Close the left end of a control rig's electrics box, for good, and leave a way in for hands and tools. We build five a year.

Heights are from the bench, widths from the box's middle. The box is a bent shell of 2 mm 5052 sheet. Its front and rear walls have inner faces at ±140.5, and the top's underside is at 198. Two return flanges run inward at the bottom, upper faces at 19, with 225 clear between them. Inner bend radii are 2. A removable floor lies below, its top at 17.

Inside, a circuit board runs along this wall from −90 to +100, upper face at 28.6, with plugs and fuses on it. A screw at height 162, near the middle, must also be driven from this side. A removable screwed cover will close the opening. The room is dry, and the only load is handling.

The panel becomes part of the shell, so it is the same 2 mm 5052 sheet, laser cut, TIG welded in and coated with it.

Its outline is 280.9 × 178.9 mm with 2 mm corners. That leaves 0.05 mm to the shell all round for the seam. A tongue 224 mm wide drops between the return flanges to height 17.2, which closes the slot above the floor and still leaves the floor 0.2 mm free.

The opening is 220 × 130 mm, from height 38 to 168. Its sill lies 9.4 mm above the board's face, so plugs and fuses are in plain reach, and its upper edge clears the axis of the screw at 162. About 30 mm of sheet remains at each side.

An M4 thread cut in 2 mm sheet would have fewer than three turns. Six 5.4 mm holes therefore take pressed-in M4 nuts, 7 mm outside the opening's edges.

The part in build123d (millimetres):

```python
"""Left side."""

from build123d import *

TOP = 200  # top of the box above the bench
BOX_W = 285
SHEET, BEND_R = 2, 2
FOOT_H = 15
FLOOR_Z = FOOT_H + SHEET  # top of the floor, underside of the shell
BOX_H = TOP - FLOOR_Z
RETURN_W = 30  # return flanges that carry the floor
WELD_GAP = 0.05
CLINCH_HOLE = {4: 5.4, 5: 6.4}
WINDOW_W, WINDOW_H, WINDOW_R, WINDOW_Z = 220, 130, 6, 103  # opening in the left side, from the board's fuses and plugs up past the screw at height 162
WINDOW_LAP = 14  # the service cover reaches so far past it
WINDOW_SCREWS = [(y * (WINDOW_W + WINDOW_LAP) / 2, WINDOW_Z + z * (WINDOW_H + WINDOW_LAP) / 2) for y in (-1, 0, 1) for z in (-1, 1)]


def side_outline():
    """Fills the shell's open end; x is the width from the box's middle, y the height from the bench."""
    with BuildSketch() as side:
        with Locations((0, FLOOR_Z + BOX_H / 2)):
            RectangleRounded(BOX_W - 2 * (SHEET + WELD_GAP), BOX_H - 2 * (SHEET + WELD_GAP), BEND_R)
        with Locations((0, FLOOR_Z + SHEET + 0.2)):
            Rectangle(BOX_W - 2 * RETURN_W - 1, 2 * SHEET)
    return side.sketch


with BuildPart() as side:
    with BuildSketch():
        add(side_outline())
        with Locations((0, WINDOW_Z)):
            RectangleRounded(WINDOW_W, WINDOW_H, WINDOW_R, mode=Mode.SUBTRACT)
        with Locations(WINDOW_SCREWS):
            Circle(CLINCH_HOLE[4] / 2, mode=Mode.SUBTRACT)
    extrude(amount=SHEET)

result = side.part
```
